- A disc that turns shop air into a push of up to 5.4 kN on a central plunger, and lifts the plunger again.
- Runs in a honed Ø100 barrel, 121 mm of travel, air up to 6.9 bar on either side.
- Plunger: Ø25 shoulder below, then a stem Ø13.94 that is 10.5 long and leads to an M12 thread. A 24 mm washer and nut clamp from above. Air must not leak along the stem.
- Lower stop: a flat face, Ø99 with a Ø25 hole. Lifting air enters through it by a Ø8 hole at radius 38. 
- Upper stop: a soft ring, Ø70 to Ø88.
- Greased once, then a million cycles.
- Yearly quantity 1,500.

When the piston rests on its lower stop, the lifting air needs an area to act on. I sink the underside by 1 mm over Ø88. The air hole reaches out to radius 42 and so opens fully into the hollow, and only the rim lands.

The rim is 12 mm thick, which leaves 11 mm at the centre, 0.5 mm more than the stem, so the nut clamps the piston. The rim also has room for two grooves: 4 mm for a split wear band below and 4 mm for a 3 mm O-ring above. The body is Ø99.5, so the band guides and the aluminium does not touch the barrel. The O-ring's groove is Ø94.8, a squeeze of about 13 %, kept light for a moving seal.

A groove inside the 14 mm bore takes a 2 mm O-ring for the stem. 6061 keeps the moving mass low. Rim, grooves and bore are turned in one chucking so that they run true.

The part in build123d (millimetres):

```python
"""Air piston."""

from build123d import *

AIR_BORE = 100
EDGE = 0.5
STATIC_DEPTH = 1.6
STATIC_W = 2.65
BAND_T, BAND_W = 1.5, 4  # wear bands
AIR_PISTON_D, AIR_PISTON_T, AIR_PISTON_DISH, DISH_D = AIR_BORE - 0.5, 12, 1, 88
AIR_SEAL_ROOT = 94.8
AIR_GROOVE_W = 4
AIR_GROOVE_Z = 6.6
AIR_BAND_Z = 1.3
STEM_D = 14
STEM_SEAL_Z = 5
UP = (Align.CENTER, Align.CENTER, Align.MIN)
Z = Vector(0, 0, 1)


def disc(d, z, h, mode=Mode.ADD):
    with Locations((0, 0, z)):
        Cylinder(d / 2, h, align=UP, mode=mode)


def bore(d, z, h):
    disc(d, z, h, Mode.SUBTRACT)


def groove(root, z, w):
    """A groove round the outside, from z upward."""
    bore(2 * root, z, w)
    disc(root, z, w)


def bevel(size, *rims):
    """Chamfers the round edges given as (diameter, height)."""
    circles = edges().filter_by(GeomType.CIRCLE)
    chamfer([e for e in circles for d, z in rims if abs(e.radius - d / 2) < 1e-3 and (e.arc_center - Z * z).length < 1e-3], size)


with BuildPart() as piston:
    disc(AIR_PISTON_D, 0, AIR_PISTON_T)
    groove(AIR_SEAL_ROOT, AIR_GROOVE_Z, AIR_GROOVE_W)
    groove(AIR_BORE - 2 * BAND_T, AIR_BAND_Z, BAND_W)
    Hole(STEM_D / 2)
    bore(DISH_D, 0, AIR_PISTON_DISH)
    bore(STEM_D + 2 * STATIC_DEPTH, STEM_SEAL_Z, STATIC_W)
    bevel(EDGE, (AIR_PISTON_D, 0), (AIR_PISTON_D, AIR_PISTON_T), (STEM_D, AIR_PISTON_DISH))

result = piston.part
```
